A flat battery cell, 53 x 40 x 10 mm and 40 g, has to be held on the floor of a fan's base, and a repairer must be able to free it without heat, solvent or prying. The cell lies in a 54 x 41 mm bay with a fence 1 mm thick. In the middle of one short side the fence is open for 21 mm, and beyond it the floor is free up to a wall 34.3 mm from the cell's centre. Two thin motor leads cross above this strip of floor, 31 mm from the centre and about 9 mm up. Between floor and ceiling there are 11.4 mm, and the cell swells with age. Jolts reach 3 g. The yearly need is 200,000.

Prying can puncture a pouch cell, so the holding layer must let go by itself. Stretch-release foam with adhesive on both sides does that: stretched by a tab, it thins and peels from both faces.

The sticky part is 44 x 20 mm, inside the cell's outline. A 3 g jolt on 40 g is 1.2 N, spread over 880 mm², so holding is no problem and a larger piece would only be harder to pull out. At 0.5 mm thick it leaves 0.9 mm over the cell for swelling.

A dry tab runs out through the gap in the fence. It narrows from 20 to 10 mm and ends 33 mm from the centre, 6.5 mm past the cell and 1.3 mm short of the wall. It must be pulled up past that wall, which is to be tested. The motor leads are lifted aside first, so that the tape can't catch them. The corners are rounded by 2 mm, since a tear would start at a sharp one. The outline is plain, so a steel-rule die cuts it from the roll. Before that, thin film is laid over the adhesive on both faces where the tab will be, since the die alone would leave it sticky.

CAD program (OpenSCAD, mm):

```openscad
// Foam tape.

$fn = 96;

TAPE = [44, 20, 0.5];
TAPE_R = 2;
TAB_END = 33;
TAB_W = 10;

// With a dry tab beside the cell, by which the tape is stretched until it lets go.
module tape_outline() {
    x = TAPE[0] / 2;
    y = TAPE[1] / 2;
    polygon([[-x, -y], [x, -y], [TAB_END, -TAB_W / 2], [TAB_END, TAB_W / 2], [x, y], [-x, y]]);
}

linear_extrude(height = TAPE[2])
    offset(r = TAPE_R)
        offset(delta = -TAPE_R)
            tape_outline();
```
